- Purpose: carry a child's winding torque from a removable key into the hub of a toy's mainspring.
- Datum: the hub's inner end, Z 0, with Z toward the key.
- Hub: plastic, 5.5 mm across at Z 0. Its hexagon hole is 3.39 mm across flats there and narrows to 2.96 mm from Z 16 to 23, where it grips.
- Key: hexagon socket 3.08 mm across flats, from Z 23.5 to 30.5. Two ribs in it stand 2.92 mm apart.
- Behind the hub: a blind pocket, 5.75 mm across and 1.4 mm deep.
- Pulling the key off must not draw the part out.
- Torque: 0.105 N m in use, 0.3 N m when forced the wrong way.
- Indoors, handled by children. Yearly need: 100,000.

At 0.3 N m a 3 mm core sees 16 × 300/(π × 3³) = 57 MPa in shear. That is too near the limit of a moulded plastic and easy for mild steel.

The part needs a hexagon with a stop at one end. Turning it from bar would cut away most of the bar round a long, thin shank. Cold heading forms head, hexagon and point from wire with hardly any waste, which pays at 100,000 a year. Zinc plating keeps rust off the exposed end.

- Hexagon: 3 mm across flats and 30.5 mm long, so it fills the key's socket.
- Head: 4.8 mm across and 1.2 mm thick. It is wider than the hub's hole, so a pull on the key ends there, and it has 0.2 mm of end play in the pocket.
- Point: a 0.6 mm chamfer finds the hub's hole at assembly, and the key's socket afterwards.

The part in CadQuery (millimetres):

```python
"""Winding arbor."""

import math
import cadquery as cq

ARBOR_FLATS, ARBOR_L, ARBOR_HEAD_D, ARBOR_HEAD_T, ARBOR_CHAMFER = 3, 30.5, 4.8, 1.2, 0.6  # its head is shut in behind the ratchet hub

corners_d = 2 * ARBOR_FLATS / math.sqrt(3)

pin = (
    cq.Workplane("XY")
    .circle(corners_d / 2 + 0.01)
    .extrude(ARBOR_L)
    .faces(">Z")
    .edges()
    .chamfer(ARBOR_CHAMFER)
)

head = (
    cq.Workplane("XY", origin=(0, 0, -ARBOR_HEAD_T))
    .circle(ARBOR_HEAD_D / 2)
    .extrude(ARBOR_HEAD_T)
    .faces("<Z")
    .edges()
    .fillet(0.3)
    .faces(">Z")
    .edges()
    .fillet(0.2)
)

arbor = (
    cq.Workplane("XY")
    .polygon(6, corners_d)
    .extrude(ARBOR_L)
    .intersect(pin)
    .union(head)
)

result = arbor
```
